Sixty a year are needed of the piece that passes a lifting screw's force to the carriage of a cable-drum machine, through a 116 mm wide slot in the column. From the screw's axis, the carriage's flat face stands 132 mm behind, and cables hang 99 mm in front; the bronze nut pushes up from below with up to 62 kN, on a flange 110 mm across and 18 mm thick, with a 72 mm body that rises through the piece and four M10 × 40 screws on a 90 mm circle. Two upright ribs, 15 mm thick and 110 mm over their outer faces, will be welded on top and to the carriage, where they are 155 mm high.

The nut pushes 132 mm away from the carriage, so the root sees 62 kN × 0.132 m = 8.2 kN·m. A flat bar 110 × 25 mm would reach over 700 MPa alone. Together with the two ribs it forms a deep section, and the stress falls to about 39 MPa. That allows S235 plate, laser cut and welded.

- Width is 110 mm: it backs the whole nut flange, carries the ribs at its edges and leaves 3 mm each side in the slot.
- Thickness is 25 mm. The M10 screws pass the 18 mm flange and find 22 mm of thread.
- The hole is 72.5 mm, which leaves the nut's body 0.25 mm all round to line up with the lifting screw before it is clamped. The M10 screws have 0.5 mm all round in the flange's 11 mm holes, so the bore and not the screws limits that shift.
- The nose ends 60 mm in front of the screw's axis, 5 mm past the flange and well short of the cables. Its corners are rounded to 12 mm.

The model, in build123d:

```python
"""Tongue. The origin is on the underside, where the nut bears, 10 mm in front of the screw's axis; +Y points to the carriage and +Z up."""

import math
from build123d import *

def circle_of(pcd, count=4, first=45, at=(0, 0)):
    return [(at[0] + pcd / 2 * math.cos(a), at[1] + pcd / 2 * math.sin(a)) for a in (math.radians(first + k * 360 / count) for k in range(count))]


COLUMN = 250
HALF = COLUMN / 2
SCREW_Y = 10
LIFT_NUT = (72, 110, 18, 120, 90)  # body, flange, flange thickness, length, screw circle
GUIDE_H = 40
WAY_BAR, WAY_GRIND, WAY_SEAT_DEEP = 12, 0.3, 0.4  # the hardened ways lie in seats that are ground after welding
WAY_SEAT_Y = HALF - WAY_SEAT_DEEP
WAY_Y = WAY_SEAT_Y + WAY_BAR - 2 * WAY_GRIND
SLIDE_T = 28
SLIDE_Y = WAY_Y + GUIDE_H / 2
TONGUE_W = 110
TONGUE_T = 25
TONGUE_NOSE = -50
CUT = Mode.SUBTRACT


def panel(xs, ys, r=0, mode=Mode.ADD):
    """A rectangle between two x and two y, in the open sketch."""
    with Locations(((xs[0] + xs[1]) / 2, (ys[0] + ys[1]) / 2)):
        size = abs(xs[1] - xs[0]), abs(ys[1] - ys[0])
        RectangleRounded(*size, r, mode=mode) if r else Rectangle(*size, mode=mode)


def about(size, at=0):
    return at - size / 2, at + size / 2


def pierce(d, points=((0, 0),)):
    """Through holes in the open sketch."""
    with Locations(*points):
        Circle(d / 2, mode=CUT)


with BuildPart() as p:
    with BuildSketch() as s:
        panel(about(TONGUE_W), (TONGUE_NOSE, SLIDE_Y - SLIDE_T / 2))
        fillet(s.vertices().group_by(Axis.Y)[0], 12)
        pierce(LIFT_NUT[0] + 0.5, [(0, SCREW_Y)])
        pierce(10, circle_of(LIFT_NUT[4], at=(0, SCREW_Y)))
    extrude(amount=TONGUE_T)

result = p.part
```
